- Hangs a filter clamp under the roof of an outdoor instrument and keeps rain out where the air tube comes through. One per instrument, 300 a year.
- Datum: the tube's axis, at the roof's underside.
- Roof: 2 mm sheet with a 33 mm hole; four M6 x 12 screws come down through it at 105 x 78 mm, each over a 1 mm seal.
- Air tube: 31.75 mm across; it slides up and down by about 4 mm.
- Four guide rods hang from the plate at 132 x 72 mm. Each is 11.9 mm across, with a pilot 8.95 mm across and 3 mm long, and an M5 thread in its end.
- A spring 16.2 mm across surrounds each rod and pushes up on the plate with 30 N.
- Nothing may stand above the plate's upper face, which lies against the roof.

Two leaks have to be stopped: along the roof and along the moving tube. Both seals go into the upper face. Around the 32.2 mm bore is a seat 36 mm across and 3.4 mm deep, closed by the roof itself; a 2.62 mm O-ring there is squeezed 19% on the tube. Outside it a face groove 1.4 mm deep squeezes a 1.78 mm ring 21% against the roof.

I mill the plate from 6061, 160 x 100 x 12 mm, and anodise it. The thickness comes from the rod corners: 5.5 mm to sink an M5 cap head, 3.5 mm for the pilot, and 3 mm of metal left between. The 9 mm pilot bores place the rods, so the screws only pull. The roof screws find 9 mm of M6 thread, so no nuts are needed below.

CAD program (CadQuery, mm):

```python
"""Top plate. Heights count up from its lower face, on the tube's axis; the roof's underside is at z = 12."""

import cadquery as cq

SIDES = (-1, 1)
ROOF_PITCH = (105, 78)
PLATE_L = 160
PLATE_W = 100
PLATE_T = 12
ROD_PITCH = (132, 72)
PILOT_D, PILOT_L = 9, 3  # a pilot at each end sets the rod in its plate


def corners(pitch):
    return [(i * pitch[0] / 2, j * pitch[1] / 2) for i in SIDES for j in SIDES]


pilots = (
    cq.Workplane("XY")
    .pushPoints(corners(ROD_PITCH))
    .circle(PILOT_D / 2)
    .extrude(PILOT_L + 0.5)
)

result = (
    cq.Workplane("XY")
    .box(PLATE_L, PLATE_W, PLATE_T, centered=(True, True, False))
    .edges("|Z")
    .fillet(5)
    .faces(">Z")
    .workplane()
    .cboreHole(32.2, 36, 3.4)  # AS568-124 ring on the sliding spigot
    .pushPoints([(0, 0)])
    .circle(71.2 / 2)
    .circle(66.4 / 2)
    .cutBlind(-1.4)  # AS568-038 ring against the roof
    .pushPoints(corners(ROD_PITCH))
    .cboreHole(5.5, 10, 5.5)
    .pushPoints(corners(ROOF_PITCH))
    .hole(6)
    .cut(pilots)
)
```
